Racks of up to 1,000 kg rest on the top of this jacking vehicle, and we need that top. Under it run four level steel tubes, 40 mm wide with 5 mm corners and 760 long, with centre lines 118 and 218 mm to each side of the vehicle's middle. It is held down midway between the tubes of each pair. It has to cover the body below without overhanging it: 1,052 x 744 mm, ends bowed to a radius of 1,000, corners of 60. At worst, half the load stands on one long edge, spread over 500 mm, and may press it down by 2 mm. Racks get dragged across it, so nothing may catch. 200 a year.

The outline follows the body exactly, so the deck covers the whole body and no edge sticks out to be hit. What remains is the thickness.

The outer tube's flat top ends 233 mm from the middle and the deck's edge is at 372, an overhang of 139 mm. Half the load there bends a 500 mm strip by 4,905 N x 139 mm = 682 N·m. In 8 mm plate that is 128 MPa and 1.0 mm of droop, and up to 0.7 more as the plate turns over the tube. A 6 mm plate would droop 2.3 mm from the overhang alone, over the limit.

S355 is used for its margin against dents and single hard points under a rack's foot. The plate weighs 47 kg.

It has no holes at all. Racks slide over a plain surface, and water or grit can't get through. Its fixings are studs welded to the underside. Laser cutting gives the bowed outline without a tool, and the coating follows once the studs are on.

The top edge is rounded to a radius of 2 mm all round. Left square from the laser, it would be sharp: a rack dragged on or off could catch on it, and it could cut a hand. A hand-held edge mill rounds it before the studs are welded on, and the coating then covers it better than it would a sharp corner.

CAD program (build123d, mm):

```python
"""Deck."""

from build123d import *

SHELL_L, SHELL_W, END_R, CORNER_R = 1052, 744, 1000, 60
DECK_T = 8
DECK_EDGE_R = 2  # top edge, so that no rack catches on it
SIDES = (-1, 1)


def plan(inset=0, length=SHELL_L, width=SHELL_W, bow=END_R, corner=CORNER_R):
    """Straight sides, bowed ends and round corners."""
    with BuildSketch() as outline:
        Rectangle(length, width - 2 * inset)
        for side in SIDES:
            with Locations((side * (bow - length / 2), 0)):
                Circle(bow - inset, mode=Mode.INTERSECT)
        fillet([v for v in outline.vertices() if abs(v.Y) > 1], corner - inset)
    return outline.sketch


with BuildPart() as deck:
    extrude(plan(), DECK_T)
    fillet(deck.edges().group_by(Axis.Z)[-1], DECK_EDGE_R)

result = deck.part
```
